Two controller boards ride on the outside of an exoskeleton's shin, over a moving spring. Design what carries them, for ten sets a year. Datum: knee axle, X toward the thigh, Z outward.

- Below: an aluminium plate, face at Z 50, with M3 threads at (−62, ±19) and (−128, ±20.5).
- Moving through that plate: a slider 28 mm wide, up to Z 53, between X −136.5 and −101.
- Boards: two, 64 by 64 mm, undersides at Z 59.5 to suit the cable slots. M2.5 screws at X −51, −99, −109 and −157, each at Y ±16.5. Solder pins stand out below.
- Above: a case, 136 by 108 mm with 12 mm corners, centred on X −104. Its rim stands at Z 55, and its M3 screws lie 60 mm along and 45 mm across from its centre.

Boards and case must come off repeatedly without wearing out the threads. The parts see walking shocks, indoors.

There are only 2 mm between the slider's top at Z 53 and the case's rim at Z 55. The tray is therefore a 1.5 mm plate from Z 53.5 to 55, which clears the slider by 0.5 mm. It has the case's outline and closes it from below.

So thin a plate would be limp. Ribs 2 mm wide and 2.5 mm high run round its underside through the corner screws, outside the slider's path.

Four 10 mm feet come down to the aluminium plate. Their screw heads are partly sunk and end at Z 56.6, still 2.9 mm under the boards. Eight bosses lift the boards 4.5 mm off the tray, which leaves room for the solder pins.

Plastic threads would wear with repeated service, so the bosses take M2.5 brass inserts and the corners M3 ones. I print the tray in PA12: it insulates, and ribs, feet and bosses on both faces come in one piece without tooling.

CAD program (FreeCAD, mm):

```python
"""Board tray."""

import FreeCAD as App
import Part
from FreeCAD import Vector

OUTER_CHEEK_Z = (45, 50)
BOARD_X = 80
BOARD_HOLES = [(x, y) for x in (60, 108) for y in (-16.5, 16.5)]
LUG_T = 3.6
WELL_D, WELL_BORE, INSERT_L = 10, 6.6, 4       # wells for the screws in the feet, and heat-set inserts
CASE_AT = 104
CASE_L = 136
CASE_W = 108
CASE_R = 12
TRAY_Z, TRAY_BOSS_Z, BOARD_APART = (53.5, 55), 59.5, 66
TRAY_HOLES = [(-x, s * y) for x, y in ((62, 19), (128, 20.5)) for s in (-1, 1)]
CASE_HOLES = [(x, y) for x in (-60, 60) for y in (-45, 45)]
CLEAR = {2.5: 2.9, 3: 3.4, 4: 4.5, 5: 5.5}
TRAY_BOSSES = [(s * (x - BOARD_X - BOARD_APART / 2) - CASE_AT, y) for s in (-1, 1) for x, y in BOARD_HOLES]


def slab(x, y, z0, z1):
    """A rectangular block between two heights."""
    return Part.makeBox(x[1] - x[0], y[1] - y[0], z1 - z0, Vector(x[0], y[0], z0))


def rounds(diameter, z0, z1, at=((0, 0),)):
    """Round bosses, or holes, between two heights."""
    return [Part.makeCylinder(diameter / 2, z1 - z0, Vector(x, y, z0)) for x, y in at]


(low, top), cheek, corners = TRAY_Z, OUTER_CHEEK_Z[1], [(x - CASE_AT, y) for x, y in CASE_HOLES]

plate = slab((-CASE_AT - CASE_L / 2, -CASE_AT + CASE_L / 2), (-CASE_W / 2, CASE_W / 2), low, top)
plate = plate.makeFillet(CASE_R, [e for e in plate.Edges if e.BoundBox.ZLength > (top - low) / 2])

ribs = []
for x, y in corners[:2]:
    ribs.append(slab((x, corners[2][0]), (y - 1, y + 1), top - INSERT_L, low))
for x in (corners[0][0], corners[2][0]):
    ribs.append(slab((x - 1, x + 1), (corners[0][1], corners[1][1]), top - INSERT_L, low))

bosses = rounds(WELL_D, cheek, top, TRAY_HOLES)
bosses += rounds(7.5, top, TRAY_BOSS_Z, TRAY_BOSSES)
bosses += rounds(9, top - INSERT_L - 0.5, top, corners)
tray = plate.multiFuse(ribs + bosses).removeSplitter()

for holes in (
    rounds(WELL_BORE, cheek + LUG_T, top, TRAY_HOLES),
    rounds(CLEAR[3], cheek, top, TRAY_HOLES),
    rounds(3.5, top, TRAY_BOSS_Z, TRAY_BOSSES),
    rounds(4, cheek, top, corners),
):
    tray = tray.cut(holes)

result = tray.removeSplitter()
Part.show(result)
```
